The moving table of a linear axis, 300 a year; payload 50 kg. Datum: middle of the plane on top of the guide blocks, x along, z up.

- Four blocks, 34 wide, at x ±82, y ±40, with M4 threads 5 deep on 26 squares. They end at x ±110.3. Grease ports in their sides at x ±106 reach up to z −4.
- Load plate: M8 in rows at y 0 and ±45; 6 mm dowels at (0, ±50).
- Buffers, 20 across, at y ±30, z −3, meet it at x ±115.
- Belt clamps hang below, at 2,585 N. M5 screws at y ±19 hold them from above, anywhere in x ±50 to 60 and ±80 to 90. One clamp hooks in with a tenon 9.7 wide, 4 high, pulling toward −x at x −25. The other is drawn inward from the +x end by M5 screws at y ±11, z 5, through lugs 9 wide and 10 high.
- Switch flag: M5 at x ±10 on each side.

Loads enter from both faces and every pattern must agree, so it is one plate milled from 6061-T6: 230 × 120 and 14 thick.

Below, a lip along the −y side is the reference edge for two blocks. The opposite lip stands 0.5 clear, so the other rail isn't forced. Toward the ends both lips are only 3.5 high, which frees the grease ports.

Most of each buffer lies below the plate, so lugs 4 thick and 12 deep meet them. They also shield part of the blocks' ends.

The M4 screws seat 7.8 above the blocks and reach 4.2 into the 5 mm threads. The clamp screws run in slots with 10 mm of travel, their heads sunk. A 50 × 10 slot in the middle takes the tenon at its end. Two pockets in the +x end, 20.5 long, take the lugs, and the tension screws' threads go on from their inner walls.

On top, two recesses 1 deep leave three pads, one for each row of M8.

The model, in CadQuery:

```python
"""Carriage."""

from math import radians, tan
import cadquery as cq

FOOT = (True, True, False)
SIDES = (-1, 1)
TAP_DRILL = {4: 3.3, 5: 4.2, 6: 5, 8: 6.8, 10: 8.5}
CLEARANCE = {4: 4.5, 5: 5.5, 6: 6.6}
COUNTERBORE = {4: 8, 5: 9, 6: 11}
DRILL_POINT = 140
CARRIAGE_L = 230
BUFFER_D = 20
BUFFER_Y = 30
GRID = 40
RAIL_Y = GRID
BLOCK_W = 34
BLOCK_GRID = 26
BLOCK_SCREW = 4
BLOCK_X = 82
BLOCK_HOLES = [(a * BLOCK_GRID / 2, b * BLOCK_GRID / 2) for a in SIDES for b in SIDES]
CARRIAGE_W, CARRIAGE_T, CARRIAGE_EDGE = 120, 14, 0.7
LIP_H, LIP_END_H, LIP_L = 5, 3.5, 204
LIP_Y = RAIL_Y + BLOCK_W / 2
LIP_RELIEF = 0.5  # only the near lip is a reference edge
STOP_T, STOP_W, STOP_H, STOP_R = 4, BUFFER_D + 1, 12, 1  # lugs that meet the buffers and shield the caps
RECESS_IN, RECESS_OUT, RECESS_DEPTH = 15, 34, 1
LOAD_THREAD, LOAD_ROW = 8, 45
LOAD_X_MIDDLE, LOAD_X_OUTER = (65, 90, 105), (25, 65, 90, 105)
LOAD_HOLES = [(end * x, y) for y, row in ((-LOAD_ROW, LOAD_X_OUTER), (0, LOAD_X_MIDDLE), (LOAD_ROW, LOAD_X_OUTER))
              for end in SIDES for x in row[::end]]
LOAD_DOWEL_D, LOAD_DOWELS = 6, [(0, -50), (0, 50)]
KEY_SLOT_L, KEY_SLOT_W = 50, 10
FLAG_THREAD, FLAG_X, FLAG_Z = 5, 10, 7
FLAG_THREAD_L, FLAG_DRILL_L = 10, 13
BLOCK_SEAT = 7.8
BLOCK_SCREWS = [(end * BLOCK_X + x, side * RAIL_Y + y) for end in SIDES for side in SIDES for x, y in BLOCK_HOLES]
CLAMP_SCREW = 5
CLAMP_SEAT = 7.5
CLAMP_SLOT_X, CLAMP_HOLE_Y, CLAMP_TRAVEL = (55, 85), 19, 10
CLAMP_SLOTS = [(end * x, side * CLAMP_HOLE_Y) for end in SIDES for x in CLAMP_SLOT_X for side in SIDES]
TENSION_SCREW = 5
TENSION_Y = 11
TENSION_Z = 5
TENSION_THREAD_L, TENSION_DRILL_L = 21, 24
POCKET_L, POCKET_W, POCKET_DEPTH, POCKET_R = 20.5, 11, 10.5, 3.5


def point_length(d):
    return d / 2 / tan(radians(DRILL_POINT / 2))


def blind_hole(d, depth, drill, drill_depth):
    """A tapped or reamed hole below z = 0, with the drilled hole beyond it."""
    return (
        cq.Workplane("XZ")
        .polyline([(0, 0), (0, -drill_depth - point_length(drill)), (drill / 2, -drill_depth), (drill / 2, -depth),
                   (d / 2, -depth), (d / 2, 0)])
        .close()
        .revolve(360, (0, 0), (0, 1))
    )


flag_hole = blind_hole(FLAG_THREAD, FLAG_THREAD_L, TAP_DRILL[FLAG_THREAD], FLAG_DRILL_L)
tension_hole = blind_hole(TENSION_SCREW, TENSION_THREAD_L, TAP_DRILL[TENSION_SCREW], TENSION_DRILL_L)
floor = CARRIAGE_T - RECESS_DEPTH

carriage = (
    cq.Workplane("XY", origin=(0, 0, -LIP_H))
    .box(CARRIAGE_L, CARRIAGE_W, CARRIAGE_T + LIP_H, centered=FOOT)
    .edges("|X and >Z")
    .chamfer(CARRIAGE_EDGE)
)

# Seat of the blocks between two lips
seat = cq.Workplane("XY", origin=(0, LIP_RELIEF / 2, -LIP_H)).box(
    CARRIAGE_L, 2 * LIP_Y + LIP_RELIEF, LIP_H, centered=FOOT
)
lip_ends = (
    cq.Workplane("XY", origin=(0, 0, -LIP_END_H - LIP_H))
    .pushPoints([(end * CARRIAGE_L / 2, 0) for end in SIDES])
    .box(CARRIAGE_L - LIP_L, CARRIAGE_W, LIP_H, centered=FOOT)
)
carriage = carriage.cut(seat).cut(lip_ends)

# Stop lugs
lugs = (
    cq.Workplane("XY")
    .rarray(CARRIAGE_L - STOP_T, 2 * BUFFER_Y, 2, 2)
    .rect(STOP_T, STOP_W)
    .extrude(-STOP_H)
)
carriage = (
    carriage.union(lugs)
    .edges("|Y")
    .filter(lambda e: abs(e.Center().z) < STOP_R and abs(e.Center().x) < (CARRIAGE_L - STOP_T) / 2)
    .fillet(STOP_R)
)

# Two recesses leave three pads for the load
recesses = (
    cq.Workplane("YZ")
    .polyline([(RECESS_IN, floor), (RECESS_OUT, floor), (RECESS_OUT + RECESS_DEPTH, CARRIAGE_T),
               (RECESS_IN - RECESS_DEPTH, CARRIAGE_T)])
    .close()
    .extrude(CARRIAGE_L / 2, both=True)
    .mirror("XZ", union=True)
)
carriage = (
    carriage.cut(recesses)
    .copyWorkplane(cq.Workplane("XY", origin=(0, 0, CARRIAGE_T)))
    .pushPoints(LOAD_HOLES)
    .hole(LOAD_THREAD)
    .pushPoints(LOAD_DOWELS)
    .hole(LOAD_DOWEL_D)
    .pushPoints(BLOCK_SCREWS)
    .cboreHole(CLEARANCE[BLOCK_SCREW], COUNTERBORE[BLOCK_SCREW], CARRIAGE_T - BLOCK_SEAT)
)

# Slots for the clamp screws, and for the anchor plate's tenon
key_slot = cq.Workplane("XY").slot2D(KEY_SLOT_L, KEY_SLOT_W).extrude(CARRIAGE_T)
clamp_slots = (
    cq.Workplane("XY")
    .pushPoints(CLAMP_SLOTS)
    .slot2D(CLAMP_TRAVEL + CLEARANCE[CLAMP_SCREW], CLEARANCE[CLAMP_SCREW])
    .extrude(CARRIAGE_T)
)
clamp_seats = (
    cq.Workplane("XY", origin=(0, 0, CLAMP_SEAT))
    .pushPoints(CLAMP_SLOTS)
    .slot2D(CLAMP_TRAVEL + COUNTERBORE[CLAMP_SCREW], COUNTERBORE[CLAMP_SCREW])
    .extrude(CARRIAGE_T)
)
carriage = carriage.cut(key_slot).cut(clamp_slots).cut(clamp_seats)

# Two pockets in the +x end take the tension plate's lugs and their screws
pockets = (
    cq.Workplane("XY")
    .pushPoints([(CARRIAGE_L / 2, -TENSION_Y), (CARRIAGE_L / 2, TENSION_Y)])
    .rect(2 * POCKET_L, POCKET_W)
    .extrude(POCKET_DEPTH)
    .edges("|Z")
    .fillet(POCKET_R)
)
carriage = carriage.cut(pockets)
for side in SIDES:
    carriage = carriage.cut(
        tension_hole.rotate((0, 0, 0), (0, 1, 0), 90)
        .translate((CARRIAGE_L / 2 - POCKET_L, side * TENSION_Y, TENSION_Z))
    )
    for end in SIDES:
        carriage = carriage.cut(
            flag_hole.rotate((0, 0, 0), (1, 0, 0), -side * 90)
            .translate((end * FLAG_X, side * CARRIAGE_W / 2, FLAG_Z))
        )

result = carriage
```
